Background: a loop on each flank of a padded vest receives an adjustable strap from the front. Something must hold that loop to the vest's back panel, permanently and at a fixed place.

Requirements, measured from the wearer's middle (x) and rearward from the loop's centre (y):
- Webbing meets the loop with its inner face at x = 147 mm. The loop's rear bar, upright and 3.2 mm thick, is centred at x = 150.1 mm and y = 4.5 mm, and takes webbing 25 mm wide.
- The back panel is flat fabric facing forward at y = 59 mm, and reaches out to about x = 135 mm. The seam on it should stay outside x = 80 mm.
- The pull along the part is up to 80 N, always in tension.
- It bends round the wearer's back ribs, so it must not have a hard edge there.
- Nothing on it needs adjusting.
- Yearly need: 300.

A fixed anchor needs no hardware, so the tab is a single strip of 25 x 1.5 mm webbing, laser-cut to about 160 mm.

At the front it goes round the loop's rear bar and is sewn back on itself. At the rear it curves in with a 25 mm radius and lies flat on the back panel, where it is sewn down. Both seams are 38 mm long, one and a half times the webbing's width. At 80 N each seam carries only 80 / (25 x 38) = 0.08 N/mm². The flat end reaches from 122 to 84 mm from the middle, inside the panel's edge and outside the limit. The folded lap is longer than the straight behind the loop, so its last 16 mm follow the bend and end there in a step of 1.5 mm. The lap lies on the outer side, so the ribs meet only the smooth inner ply.

The part in build123d (millimetres):

```python
"""Side tab. X is measured from the wearer's middle; the loop's centre is at y = 70, not at y = 0."""

from dataclasses import dataclass
from math import atan2, cos, degrees, radians, sin, tan
from build123d import *

CLOTH = 1
WEBBING = 1.5
TAPE = 0.5
WEB_NARROW = 25
BAR_R = 1.6
LOOP_BARS = 4.5
PLIES, FOLD_NECK, SEAM = 2 * WEBBING + 0.2, 6, 38  # webbing laid back on itself; a sewn end laps one and a half widths
PLATE_T = 4
PLATE_Y = 124
LEAF_T = 1
LEAF_Y = PLATE_Y + PLATE_T
GLIDE_T = 1
BACK_Y = LEAF_Y + LEAF_T + GLIDE_T
FLANK_X = 147
FLANK_LOOP = 70


class Course:
    """The line that a sheet follows, seen along Z: straights (a length) and arcs (radius, degrees, + to the left). The sheet lies on its right."""

    def __init__(self, start, heading, *legs):
        self.steps, self.legs, self.length = legs, [], 0
        frame = Pos(*start) * Rot(0, 0, heading)
        for leg in legs:
            run, turn = (leg[0] * radians(abs(leg[1])), radians(leg[1])) if isinstance(leg, tuple) else (leg, 0)
            self.legs.append((self.length, run, turn, frame))
            self.length += run
            frame = self.frame(self.length)

    @classmethod
    def leaving(cls, frame, *legs):
        """A course that sets out from frame along its X."""
        along = frame.x_axis.direction
        return cls((frame.position.X, frame.position.Y), degrees(atan2(along.Y, along.X)), *legs)

    @classmethod
    def through(cls, *corners):
        """A course through corners (x, y, radius)."""
        runs = [Vector(*b[:2]) - Vector(*a[:2]) for a, b in zip(corners, corners[1:])]
        legs, used = [], 0
        for a, b, (_, _, radius) in zip(runs, runs[1:], corners[1:]):
            turn = atan2(a.cross(b).Z, a.dot(b))
            legs += [a.length - used - radius * tan(abs(turn) / 2), (radius, degrees(turn))]
            used = radius * tan(abs(turn) / 2)
        return cls(corners[0][:2], degrees(atan2(runs[0].Y, runs[0].X)), *legs, runs[-1].length - used)

    def frame(self, s, lift=0, z=0):
        """The place s along the line and lift to its right: X runs on, -Y points out of the sheet."""
        begin, run, turn, frame = next((leg for leg in reversed(self.legs) if leg[0] <= s), self.legs[0])
        part = min(max(s - begin, 0), run)
        a = turn * part / run
        step = Pos(run / turn * sin(a), run / turn * (1 - cos(a))) if turn else Pos(part, 0)
        return frame * step * Rot(0, 0, degrees(a)) * Pos(s - begin - part, -lift, z)

    def seat(self, s, lift=0, z=0):
        """The same place with Z out of the sheet, for a rivet or buckle."""
        return self.frame(s, lift, z) * Rot(90, 0, 0)

    def part(self, first, last):
        """The stretch of the line between first and last."""
        parts = [(min(begin + run, last) - max(begin, first), run, turn) for begin, run, turn, _ in self.legs]
        return Course.leaving(self.frame(first), *[(abs(run / turn), degrees(turn) * part / run) if turn else part for part, run, turn in parts if part > 0.01])

    def back(self, first, last, lift):
        """The legs that lead back from last to first, lift to the right of the line."""
        parts = [(min(begin + run, last) - max(begin, first), run, turn) for begin, run, turn, _ in reversed(self.legs)]
        return [(abs(run / turn + lift), -degrees(turn) * part / run) if turn else part for part, run, turn in parts if part > 0.01]


@dataclass(frozen=True)
class Sheet:
    """A flat blank laid along a course. outline: a width, or corners (along the course, z, radius). holes: (along, z, diameter). hem: only the border that binding of that width takes up."""
    course: Course
    thick: float
    outline: object
    lift: float = 0
    holes: tuple = ()
    windows: tuple = ()
    hem: float = 0

    def zones(self):
        """For each leg of the course: its start and length in the blank, its inner radius and k factor."""
        x, found = 0, []
        for _, run, turn, _ in self.course.legs:
            radius = run / turn + self.lift if turn > 0 else -run / turn - self.lift - self.thick if turn else 0
            k = 0.38 if radius < 1.01 * self.thick else 0.43 if radius < 3.01 * self.thick else 0.5
            found.append((x, abs(turn) * (radius + k * self.thick) or run, radius, k))
            x += found[-1][1]
        return found

    def unrolled(self, s):
        pairs = list(zip(self.course.legs, self.zones()))
        leg, zone = next((p for p in reversed(pairs) if p[0][0] <= s), pairs[0])
        return zone[0] + (s - leg[0]) * zone[1] / leg[1]

    def blank(self):
        corners = self.outline if isinstance(self.outline, tuple) else patch(0, self.course.length, self.outline)
        with BuildSketch() as flat:
            face = rounded([(self.unrolled(s), z, r) for s, z, r in corners])
            add(Face(face.outer_wire().offset_2d(TAPE)) if self.hem else face)
            if self.hem:
                add(Face(face.outer_wire().offset_2d(-self.hem)), mode=Mode.SUBTRACT)
                with Locations(flat.edges().filter_by(GeomType.LINE).sort_by(Axis.X)[-1] @ 0.5):
                    Rectangle(3 * self.hem, 0.6, mode=Mode.SUBTRACT)  # where the two ends of the binding meet
            for window in self.windows:
                add(rounded([(self.unrolled(s), z, r) for s, z, r in window]), mode=Mode.SUBTRACT)
            for s, z, d in self.holes:
                with Locations((self.unrolled(s), z)):
                    Circle(d / 2, mode=Mode.SUBTRACT)
        return flat.face()

    def cut_faces(self, wire):
        """The faces that one cut of the blank becomes, square to the sheet all along."""
        pairs, edges = list(zip(self.course.legs, self.zones())), wire.edges()
        step = min([5, *(radius / 2 for (_, _, turn, _), (_, _, radius, _) in pairs if turn)])
        for edge in edges if len(edges) > 1 else (edges[0].trim(0, 0.5), edges[0].trim(0.5, 1)):
            count = 12 + int(edge.length / step)
            inner, outer, touched = [], [], set()
            for point in edge.positions([i / count for i in range(count + 1)]):
                (begin, run, turn, _), (x, span, _, _) = next((p for p in reversed(pairs) if p[1][0] <= point.X), pairs[0])
                seat = self.course.frame(begin + (point.X - x) * run / span, self.lift - 0.5, point.Y)
                inner.append(seat.position)
                outer.append(seat.position - seat.y_axis.direction * (self.thick + 1))
                touched.add(begin)
            if turn or len(touched) > 1:
                rails = [Edge.make_spline(rail, parameters=list(range(count + 1))) for rail in (inner, outer)]
                level = edge.bounding_box().size.Y < 1e-4
                yield Face(Wire([*rails, *(Edge.make_line(inner[i], outer[i]) for i in (0, -1))])) if level else Face.make_surface_from_curves(*rails)
            else:
                yield Face.extrude(self.course.seat(begin, self.lift - 0.5) * Pos(-x, 0) * edge, outer[0] - inner[0])

    def formed(self):
        plain = not isinstance(self.outline, tuple)
        stations = [leg[0] for leg in self.course.legs] + [self.course.length]
        if not plain:
            first, last = min(c[0] for c in self.outline) - 5, max(c[0] for c in self.outline) + 5
            stations = [first, *(s for s in stations if first + 0.1 < s < last - 0.1), last]
        with BuildPart() as sheet:
            with BuildSketch():
                with BuildLine():
                    for lift in (self.lift, self.lift + self.thick):
                        for a, b in zip(stations, stations[1:]):
                            p, q, r = (self.course.frame(s, lift).position for s in (a, (a + b) / 2, b))
                            ThreePointArc(p, q, r) if ((p + r) / 2 - q).length > 1e-6 else Line(p, r)
                    for s in (stations[0], stations[-1]):
                        Line(self.course.frame(s, self.lift).position, self.course.frame(s, self.lift + self.thick).position)
                make_face()
            extrude(amount=self.outline / 2 if plain else max(abs(c[1]) for c in self.outline) + 5, both=True)
        solid, blank = sheet.solid(), self.blank()
        for wire in blank.inner_wires() if plain else [blank.outer_wire(), *blank.inner_wires()]:
            halves = solid.split(Shell(list(self.cut_faces(wire))), Keep.ALL)
            solid = (min if wire.is_same(blank.outer_wire()) else max)(halves, key=lambda half: half.bounding_box().size.Z)
        return solid


def rounded(corners):
    """A face through corners (x, y, radius)."""
    edges, ends = [], []
    for before, (x, y, r), after in zip([corners[-1], *corners], corners, [*corners[1:], corners[0]]):
        p = Vector(x, y)
        u, v = (Vector(*before[:2]) - p).normalized(), (Vector(*after[:2]) - p).normalized()
        half = radians(u.get_angle(v)) / 2
        ends.append((p + u * (r / tan(half)), p + v * (r / tan(half))))
        if r:
            edges.append(Edge.make_three_point_arc(ends[-1][0], p + (u + v).normalized() * (r / sin(half) - r), ends[-1][1]))
    edges += [Edge.make_line(a[1], b[0]) for a, b in zip(ends, ends[1:] + ends[:1]) if (a[1] - b[0]).length > 1e-4]
    face = Face(Wire(edges))
    return face if face.normal_at().Z > 0 else -face


def patch(first, last, width, radius=0):
    """The corners of a strip from first to last along a course."""
    return ((first, -width / 2, radius), (last, -width / 2, radius), (last, width / 2, radius), (first, width / 2, radius))


def fold(straight, radius, flat, thick, plies):
    """Webbing turns round a bar and comes down on itself: how far from the bar it lands, and its legs. A flat bar has a width."""
    neck, outer = straight if straight < 2 * FOLD_NECK else FOLD_NECK * thick / WEBBING, radius + thick
    angle = 2 * degrees(atan2(2 * outer - plies, neck))
    turn = [(outer, -180), flat, (outer, -angle)] if flat else [(outer, -180 - angle)]
    return neck + flat, [*turn, (neck / sin(radians(angle)) - outer, angle)]


def threaded(course, first_tail, last_tail, bar=(BAR_R, 0), thick=WEBBING, plies=(PLIES, PLIES)):
    """The course of webbing whose ends pass round the bars of a buckle or loop, and lie back on it as tails."""
    start, legs = course.frame(0), list(course.steps)
    if first_tail:
        neck, turn = fold(course.steps[0], *bar, thick, plies[0])
        start, legs = course.frame(neck + first_tail, plies[0]) * Rot(0, 0, 180), course.back(neck, neck + first_tail, plies[0]) + turn[::-1] + legs
    if last_tail:
        neck, turn = fold(course.steps[-1], *bar, thick, plies[1])
        legs += turn + course.back(course.length - neck - last_tail, course.length - neck, plies[1])
    return Course.leaving(start, *legs)


SIDE_TAB = Sheet(threaded(Course.through((FLANK_X, FLANK_LOOP + LOOP_BARS, 0), (FLANK_X, BACK_Y - CLOTH - WEBBING, 25), (84, BACK_Y - CLOTH - WEBBING, 0)), SEAM, 0), WEBBING, WEB_NARROW)

result = SIDE_TAB.formed()
```
